In a mains-powered air dryer, this flap rocks through 24 degrees and shuts one of two ports at a time: one to the room, one to the cabinet.

Datum is the rocking axis. Two fork ribs, centred 37 mm either side of the middle, have 3.3 mm slots; they are 2.8 mm thick at the root and taper to 2 mm at the axis. Ribs centred at 40.5 mm close the slots.

The ports lie above the axis, one on each side. Each has a sponge frame, 18 x 66 mm outside with a 4 mm web, centred 11 mm from the axis. Its face is 2.5 mm above the axis and falls away outward by 1 degree.

A return spring hooks on at the cabinet side and a heat-driven coil at the room side, both 21.5 mm out, pulling down. Cold, they pull 6.4 and 3.5 N; hot, 8.5 and 12 N.

The cabinet-side wall stands 26.5 mm from the axis, and a hot plate lies 14.5 mm below it. The heater there limits itself at 120 °C. We build in 4,000 a year.

Little force is left for sealing. Cold, the springs leave 45 N mm (6.4 N x 18.8 mm - 3.5 N x 21.5 mm), or about 4 N at the port. A flat flap would spread that over the whole sponge web. Each wing therefore has a bead 1.5 mm high with a 0.6 mm tip, running along the middle of the web. Over its 149 mm length the sponge sees about 45 kPa, and the bead bites 0.5 mm.

The wings are 25 mm long, 70 mm wide and 2 mm thick. Each droops by 13 degrees: half the 24 degree rock plus the port's 1 degree slope, so a closing wing lands parallel to its sponge.

The 3 mm pivot is 85 mm long, which carries it through the forks and under the closing ribs. Near each wing's end, two 2 mm holes leave a bar for the spring's hook.

It is moulded in one piece from flame-retardant PBT with 30% glass, which stays stiff in the heater's warmth.

The model, in CadQuery:

```python
"""Shutter. Two wings in a shallow V on one pivot; each has a sealing bead, and a bar between two holes for a spring's hook"""

from math import cos, radians
import cadquery as cq

DRYER_DRAFT = 1
PORT_Z = 11
WING, WING_W, WING_T, WING_TOP, ROCK, HOOK_AT, HOOK_R = 25, 70, 2, 1.5, 24, 21.5, 2.25
PIVOT_D = 3
PIVOT_L = 85
CHEEK = (2.8, 27)
FORK_X = 37
PAD = (18, 66)
PAD_WEB = 4
BEAD_H = 1.5
BEAD_ROOT = 2
BEAD_TIP = 0.6
DROOP = ROCK / 2 + DRYER_DRAFT
WINGS = [
    cq.Location((0, 0, 0), (0, 0, 1), turn) * cq.Location((0, 0, 0), (0, 1, 0), DROOP) for turn in (0, 180)
]  # room side, cabinet side


def bead():
    """A narrow ridge that runs round the middle of a pad's web."""

    def outline(grow):
        length, width = [size - PAD_WEB + grow for size in PAD]
        return cq.Sketch().rect(length, width).vertices().fillet(2 + grow / 2)

    outer, inner = [
        cq.Workplane("XY")
        .placeSketch(outline(side * BEAD_ROOT), outline(side * BEAD_TIP).moved(cq.Location((0, 0, BEAD_H))))
        .loft(ruled=True)
        for side in (1, -1)
    ]
    return outer.cut(inner)


ridge = bead().translate((PORT_Z, 0, WING_TOP))
wing = (
    cq.Workplane("XY")
    .box(WING, WING_W, WING_T)
    .translate((WING / 2, 0, WING_TOP - WING_T / 2))
    .union(ridge)
)
holes = (
    cq.Workplane("XY")
    .rarray(2 * HOOK_AT * cos(radians(DROOP)), 2 * HOOK_R, 2, 2)
    .circle(1)
    .extrude(WING, both=True)
)

part = cq.Workplane("XZ").circle(2).extrude(FORK_X - CHEEK[0] / 2, both=True)
part = part.union(cq.Workplane("XZ").circle(PIVOT_D / 2).extrude(PIVOT_L / 2, both=True))
for place in WINGS:
    part = part.union(cq.Workplane(obj=wing.val().moved(place)))

result = part.cut(holes)
```
